Wanted: a sliding contact that bridges two gold pads on a circuit board, under a small plastic selector that is set only a few times in its life. It carries logic signals at 5 V.

Take the selector's axis as datum. The selector's flat end is 1.4 mm above the board and can drop by another 0.15 mm under the screwdriver. Two studs of 0.8 mm diameter stand on that end, 2.35 mm to one side of the axis and 1.25 mm either side of the centreline; they are headed over to 1.4 mm. On the opposite side the pads lie on a 2.5 mm radius, about 43 degrees either side of the centreline. A 1.4 mm pilot passes down the axis.

Each touch point needs about 0.1 N, and the same spring lifts the selector against its cover. Selector and contact go together through a 7.6 mm hole. Each timer has three, so 600,000 a year.

Spring and conductor are one job here, so the part is stamped from spring-hard phosphor bronze strip, 0.08 mm thick, and gold plated to match the pads.

A flat seat with two 0.9 mm holes fits the studs. From it two fingers, each 1.1 mm wide, slope down at 22 degrees and turn up again at the board, so that a rounded bend does the sliding. The 2.4 mm gap between them clears the pilot. Bends have a 0.5 mm inner radius, about six times the strip.

The shape is the one it has in place; the die bends the fingers further, for about 0.38 mm of deflection. Over 3.7 mm of finger that gives 0.12 N and 3 x 110,000 x 0.08 x 0.38 / (2 x 3.7²) = 370 MPa. Pushed down by 0.15 mm more, it reaches about 500 MPa, near the limit of about 600.

The seat's corners are cut by 1 mm. Left square they would reach 4.0 mm from the axis and foul the 7.6 mm hole.

The part in build123d (millimetres):

```python
"""Wiper."""

from math import cos, radians, sin
from build123d import *

STAR_R = 3.6
DRUM_Z = -4.6
WIPER_T = 0.08
WIPER_W = 1.1
WIPER_SPAN = 4.6
WIPER_HEEL, WIPER_CORNER, WIPER_ROOT = -3.3, 1, -1.6
WIPER_BEND_R, WIPER_SLOPE, WIPER_TIP = 0.5, 22, 0.4  # as it sits
STUDS = [(-2.35, -1.25), (-2.35, 1.25)]
STUD_HOLE = 0.9
BOARD_T = 1.6
LOGIC_Z = -7.6
LOGIC_TOP = LOGIC_Z + BOARD_T


def wiper_leg():
    """The straight of a finger between its root bend and its contact bend."""
    slope = radians(WIPER_SLOPE)
    return (DRUM_Z - LOGIC_TOP - WIPER_T - (2 * WIPER_BEND_R + WIPER_T) * (1 - cos(slope))) / sin(slope)


radius, z = WIPER_BEND_R + WIPER_T / 2, DRUM_Z - WIPER_T / 2
with BuildPart() as wiper:
    with BuildSketch(Plane.XZ):
        with BuildLine():
            seat = Line((WIPER_HEEL, z), (WIPER_ROOT, z))
            root = JernArc(seat @ 1, seat % 1, radius, -WIPER_SLOPE)
            leg = PolarLine(root @ 1, wiper_leg(), -WIPER_SLOPE)
            contact = JernArc(leg @ 1, leg % 1, radius, 2 * WIPER_SLOPE)
            PolarLine(contact @ 1, WIPER_TIP, WIPER_SLOPE)
        trace(line_width=WIPER_T)
    extrude(amount=WIPER_SPAN / 2, both=True)
    chamfer(wiper.edges().filter_by(Axis.Z).group_by(Axis.X)[0], WIPER_CORNER)
    with BuildSketch():
        with Locations((WIPER_ROOT - 0.1, 0)):
            RectangleRounded(2 * STAR_R, WIPER_SPAN - 2 * WIPER_W, 0.1, align=(Align.MIN, Align.CENTER))
        with Locations(*STUDS):
            Circle(STUD_HOLE / 2)
    extrude(amount=LOGIC_Z, mode=Mode.SUBTRACT)

result = wiper.part
```
